- Fixed half of a drone's outrunner motor; it holds stator and bearings. Datum: the pod's top face, z up the motor axis.
- The pod has a 26.1 mm centre hole, four M4 countersunk screws from below on a 40 mm circle at 45, 135, 225 and 315°, and 11 mm air holes at radius 31, at 60, 90, 120, 150, 210, 240, 270 and 300°. Phase wires rise in an 11 mm rubber neck at x = -31.
- Two 12 x 21 x 5 mm bearings start at z = 2 and 21. The upper takes 80 N of upward thrust. A spring under the lower one rests on a 20.9 mm ring that ends at z = -1.5.
- Stator: 28 mm bore, core from z = 10 to 24, windings from 7.5 up outside 48 mm diameter.
- The rotor turns above z = 7.3 outside radius 36.6, and above z = 27.8 over the middle. Its nose, 14.6 mm across, reaches down to z = 26.
- Torque up to 4.5 N m. Spray mist. 1,800 a year.

What matters most is that both bearings share one axis, so I turn the part from 6061 bar and bore both seats, 21.04 mm, in one chucking from below. The bore stops at a lip of 18.5 mm diameter and 1.2 mm thickness. Thrust pushes the upper bearing against it, and the rotor's nose passes through.

The boss is 27.95 mm outside, which leaves a 3.5 mm wall and a thin gap for bonding the stator. Over the core's 14 mm, 4.5 N m shears the bond at only about 0.26 MPa. A 32 mm step at z = 10 sets the stator's height.

The flange is 80 mm across and 6.5 mm thick: deep enough for M4 threads, and 0.8 mm clear of the rotor. A 26 mm pilot, 1.5 mm deep, centres it on the pod. The eight air holes and the 11 mm wire hole are drilled to match the pod, and the part is anodised.

CAD program (FreeCAD, mm):

```python
"""Motor base."""

import math
import FreeCAD as App
import Part
from FreeCAD import Vector

EDGE = 0.5
MOTOR_D, BASE_T, BASE_PILOT = 80, 6.5, (26, 1.5)
MOTOR_PCD = 40
PHASE_HOLE = (-31, 11)
VENT_R, VENT_D, VENT_ANGLES = 31, 11, (60, 90, 120, 150, 210, 240, 270, 300)  # through the pod's roof and the motor's base
BOSS_D, BOSS_TOP, STATOR_SEAT = 28, 27.2, (32, 10)
BEARING = (12, 21, 5)  # 6801
BEARING_Z, BEARING_LIP, BEARING_PLAY = (2, 21), 18.5, 0.04  # the upper outer ring is bonded against the lip, the lower one slides


def polar(r, degrees):
    """The point at radius r and that angle."""
    return r * math.cos(math.radians(degrees)), r * math.sin(math.radians(degrees))


def turned(profile):
    """The solid of a closed profile of (diameter, z)."""
    points = [Vector(d / 2, 0, z) for d, z in profile]
    face = Part.Face(Part.makePolygon(points + points[:1]))
    return face.revolve(Vector(0, 0, 0), Vector(0, 0, 1), 360)


def motor_vents():
    return [polar(VENT_R, angle) for angle in VENT_ANGLES]


def base_top():
    """(diameter, z) from the rim inward, as far as the bearings' lip."""
    seat_d, seat_z = STATOR_SEAT
    return [(MOTOR_D, BASE_T), (seat_d, BASE_T), (seat_d, seat_z), (BOSS_D - 0.05, seat_z), (BOSS_D - 0.05, BOSS_TOP - EDGE), (BOSS_D - 1, BOSS_TOP), (BEARING_LIP, BOSS_TOP)]


def base_bore():
    (d, h), top, seat = BASE_PILOT, BEARING_Z[1] + BEARING[2], BEARING[1] + BEARING_PLAY
    return [(BEARING_LIP, top), (seat, top), (seat, EDGE - h), (BEARING[1] + 2 * EDGE, -h)]


def drill(x, y, diameter):
    """A cutter through the base's plate."""
    return Part.makeCylinder(diameter / 2, 3 * BASE_T, Vector(x, y, -1.5 * BASE_T))


d, h = BASE_PILOT
base = turned([*base_top(), *base_bore(), (d - 0.6, -h), (d, 0.3 - h), (d, 0), (MOTOR_D - 2 * EDGE, 0), (MOTOR_D, EDGE)])
holes = [drill(*polar(MOTOR_PCD / 2, angle), 4) for angle in (45, 135, 225, 315)]
holes.append(drill(PHASE_HOLE[0], 0, PHASE_HOLE[1]))  # for the phase wires
holes += [drill(x, y, VENT_D) for x, y in motor_vents()]

result = base.cut(holes)
Part.show(result)
```
